A disposable plastic comb slides rearward into a slot under a moving frame. It needs a catch that the user feels, and that lets go again: 2 to 10 N each way.

Datum: the frame's underside at z 0, the groove in the seated comb at y 0, y rearward.

- The comb's underside runs between z 1.2 and 1.6. Its groove is 0.4 mm deep, with a radius of 1.6 mm. At the comb's rear end the underside tapers up by 0.6 mm over the last 2.5 mm.
- The frame's underside is open below the comb, 9 mm wide, back to y 6.5. Behind that it is solid to y 22.
- The comb's last sleeve hangs down in front of y -5.5.
- In work the frame comes down to 1 mm above a well plate, which reaches back to y 2.7.

Ethanol and UV reach the catch. There are four in each machine, so 2,400 a year.

With 1 mm over the well plate, nothing thick may hang below the frame there. So the catch is a flat leaf, screwed on 12.5 mm behind the groove, where the screw's head is clear of the plate. Its nose rises through the open slot to the comb.

The leaf is 301 spring steel, 0.25 mm thick, laser-cut and bent. It is 8 mm wide, which leaves 0.5 mm each side in the slot. From the head's edge to the nose it is 9.65 mm long: 3 x 193,000 x 0.0104 / 9.65³ = 6.7 N/mm. The comb presses the nose down 0.73 mm, which gives 4.9 N and about 570 MPa at the root. On the way out the groove's edge climbs the 30 degree ramp until the nose's rounding begins, 0.17 mm below its top. There the leaf gives 6.7 x 0.56 = 3.8 N, which takes 2.2 N before friction. On the way in the comb's taper presses the nose down, which takes 4.9 x 0.6 / 2.5 = 1.2 N before friction. With a friction coefficient of 0.2 at the nose and the slot's roof, each way takes 3 to 4 N, inside the range asked.

In the groove the nose is still pressed down 0.33 mm, so it keeps the comb against the slot's roof. The front end dips 0.7 mm below the comb's lowest path, so an incoming comb rides over it.

The part in OpenSCAD (millimetres):

```openscad
// Comb spring. Its nose lies in a comb's groove.
// The origin is the screw hole's centre on the leaf's underside, and y runs forward to the nose:
// the brief's y is 12.5 - y, and its z is z - 0.25.

$fn = 96;
eps = 0.01;

CATCH_T = 0.25;
CATCH_W = 8;
CATCH_NOSE = 12.5;
CATCH_RISE = 2.5;
CATCH_RAMP = 30;

run = 1 / tan(CATCH_RAMP);
mid = CATCH_T / 2;
bend_steps = 16;

module drill(places, d, depth) {
    for (p = places)
        translate([p[0], p[1], p[2] - depth - eps])
            cylinder(d = d, h = depth + 2 * eps);
}

// Unit vector to the left of a heading
function left(a) = [-sin(a), cos(a)];

// Line through the points, bent at radius r and shifted to its left by s
function bent_line(points, r, s) =
    let (
        last = len(points) - 1,
        headings = [for (i = [0 : last - 1])
            let (d = points[i + 1] - points[i]) atan2(d[1], d[0])]
    )
    concat(
        [points[0] + s * left(headings[0])],
        [for (i = [1 : last - 1])
            let (
                a = headings[i - 1],
                turn = headings[i] - a,
                side = sign(turn),
                centre = points[i] + side * r / cos(turn / 2) * left(a + turn / 2)
            )
            for (k = [0 : bend_steps])
                centre + (s - side * r) * left(a + turn * k / bend_steps)],
        [points[last] + s * left(headings[last - 1])]
    );

// Spring strip along a line of points in YZ, bent at an inside radius of 4 t, to both sides of the plane.
module bent_strip(points, t, width) {
    lower = bent_line(points, 4.5 * t, -t / 2);
    upper = bent_line(points, 4.5 * t, t / 2);
    rotate([90, 0, 90])
        linear_extrude(width, center = true)
            polygon(concat(lower, [for (i = [len(upper) - 1 : -1 : 0]) upper[i]]));
}

difference() {
    bent_strip([[-3, mid],
                [CATCH_NOSE - CATCH_RISE * run, mid],
                [CATCH_NOSE, mid + CATCH_RISE],
                [CATCH_NOSE + 2 * run, mid + CATCH_RISE - 2]], CATCH_T, CATCH_W);
    drill([[0, 0, CATCH_T]], 3.2, CATCH_T);
}
```
